The hinge-side upright of a glass door for a vending machine. The door is 1,716 mm tall and weighs about 45 kg. The top and bottom rails will be cut from the same section as this part, and the corners must look closed.

Datum: the door's outer edge and its back plane.

- Glass unit: 25 mm thick, its faces 3.5 and 28.5 mm ahead of the back plane, its edge 23.5 mm in. A 0.5 mm film lies on the front. It is bedded in silicone all round.
- Hinge pins: 8 mm, axis 6.5 mm in and 19 mm ahead of the back plane. They reach 17 mm into the door from below and above, the last 1 mm chamfered. The rails carry the weight; sideways each pin gives 45 x 9.81 x 468 / 1,716 = 120 N.
- Magnetic gasket: glued to the back, from 7 to 19 mm in.

A printed border hides the outer 78 mm. The door may be 45 mm thick. 3,000 a year.

Glass channel, hinge bearing and corner joints all run along the door's edge, so one extruded section can hold them. 6063-T6 extrudes thin hollow shapes well.

The section is 33 mm wide and 38 mm deep, with walls of about 2.4 mm. The glazing channel is 28.5 mm wide and 12.5 mm deep. It leaves 3 mm round the glass's edge and 1.5 mm on each face for silicone, and holds the glass by 9.5 mm. The back is flat for the gasket.

An 8.2 mm port runs on the hinge axis. The ends are mitred at 45 degrees, so on its axis the pin passes 6.5 mm of rail and then 10.5 mm of this port. The lower pin bears on the port's inner side, where the mitre lets the port start only 10.6 mm up. Less the chamfer, 17 - 1 - 10.6 = 5.4 mm is left: 120 / (8 x 5.4) = 2.8 MPa, still light for aluminium.

Two round ports of 3.8 mm run the full length. In the rails they take the corner screws, which come through two 5.2 mm holes drilled at each end of the stile, 15.6 mm from the tip. So the corners need no brackets or welds.

The part in CadQuery (millimetres):

```python
"""Door stile. x = 0 is the door's outer edge and z = 0 its mid-height. The back plane lies at y = -10, and the front looks toward -y."""

import cadquery as cq

CLEAR = {2.9: 3.3, 3: 3.4, 4: 4.5, 4.2: 4.6, 4.8: 5.2, 5: 5.3, 6: 6.6}  # clearance hole for a screw
PILOT = {2.9: 2.3, 4.2: 3.2, 4.8: 3.8}  # pilot hole for a thread-forming screw
DOOR_X, DOOR_Z, FRAME_FACE, DOOR_FRONT, DOOR_BACK = (3, 952), (110, 1826), 33, -48, -10
CHANNEL_INSET, GLAZING_Y = 20.5, (-40.5, -12)  # the frame leaves 3 round the glass and 1.5 on each face
PORT_INSET, PORT_Y = 15.6, (-38.5, -17.5)  # screw ports of the frame
HINGE_Y = -29
HINGE_INSET = 9.5
HINGE_PIN = 8


def poly(*points):
    """A closed outline; a third number rounds that corner."""
    corners = [p[:2] for p in points]
    sketch = cq.Sketch().polygon(corners + corners[:1])
    for p in points:
        if len(p) > 2:
            corner = cq.selectors.NearestToPointSelector((p[0], p[1], 0))
            sketch = sketch.reset().vertices(corner).fillet(p[2])
    return sketch.reset()


DOOR_HEIGHT = DOOR_Z[1] - DOOR_Z[0]
FRAME_WALL = 2.4
PIN_INSET = HINGE_INSET - DOOR_X[0]


def door_member(length):
    """A mitred length of the frame along z, its outer edge at x = 0: a box with two screw ports, a hinge port and the glazing channel."""
    channel, (lip, heel) = CHANNEL_INSET, GLAZING_Y
    outline = poly(
        (0, DOOR_BACK, 1),
        (0, DOOR_FRONT + 3, 2),
        (5, DOOR_FRONT, 6),
        (FRAME_FACE, lip - 2.4, 1),
        (FRAME_FACE, lip),
        (channel, lip),
        (channel, heel),
        (FRAME_FACE, heel),
        (FRAME_FACE, DOOR_BACK, 1),
    )
    room = poly(
        (FRAME_WALL, DOOR_BACK - FRAME_WALL, 1),
        (FRAME_WALL, DOOR_FRONT + 4, 1),
        (5.5, DOOR_FRONT + 2.8, 2),
        (channel - 2.2, DOOR_FRONT + 5, 1),
        (channel - 2.2, DOOR_BACK - FRAME_WALL, 1),
    )
    ports = [(PORT_INSET, y) for y in PORT_Y]
    end = cq.Workplane("XY", origin=(0, 0, -length / 2))

    # the walls round the hinge port and the screw ports stand in the room
    walls = end.center(PIN_INSET, HINGE_Y).circle((HINGE_PIN + 4.4) / 2).extrude(length)
    walls = walls.union(end.pushPoints(ports).circle(4).extrude(length))
    for y0, y1 in ((DOOR_FRONT, PORT_Y[0]), (PORT_Y[1], DOOR_BACK)):
        web = (
            end.center((PORT_INSET - 4 + channel) / 2, (y0 + y1) / 2)
            .rect(channel - PORT_INSET + 4, y1 - y0)
            .extrude(length)
        )
        walls = walls.union(web)

    member = (
        end.placeSketch(outline)
        .extrude(length)
        .cut(end.placeSketch(room).extrude(length).cut(walls))
        .cut(end.center(PIN_INSET, HINGE_Y).circle((HINGE_PIN + 0.2) / 2).extrude(length))
        .cut(end.pushPoints(ports).circle(PILOT[4.8] / 2).extrude(length))
    )
    for way in (-1, 1):
        mitre = (
            cq.Workplane("XZ")
            .polyline([
                (0, way * length / 2),
                (FRAME_FACE + 1, way * length / 2),
                (FRAME_FACE + 1, way * (length / 2 - FRAME_FACE - 1)),
            ])
            .close()
            .extrude(1 - DOOR_FRONT)
        )
        member = member.cut(mitre)
    return member


def door_stile():
    level = DOOR_HEIGHT / 2 - PORT_INSET
    screws = (
        cq.Workplane("YZ", origin=(-1, 0, 0))
        .pushPoints([(y, z) for y in PORT_Y for z in (-level, level)])
        .circle(CLEAR[4.8] / 2)
        .extrude(FRAME_FACE + 1)
    )
    return door_member(DOOR_HEIGHT).cut(screws)


result = door_stile()
```
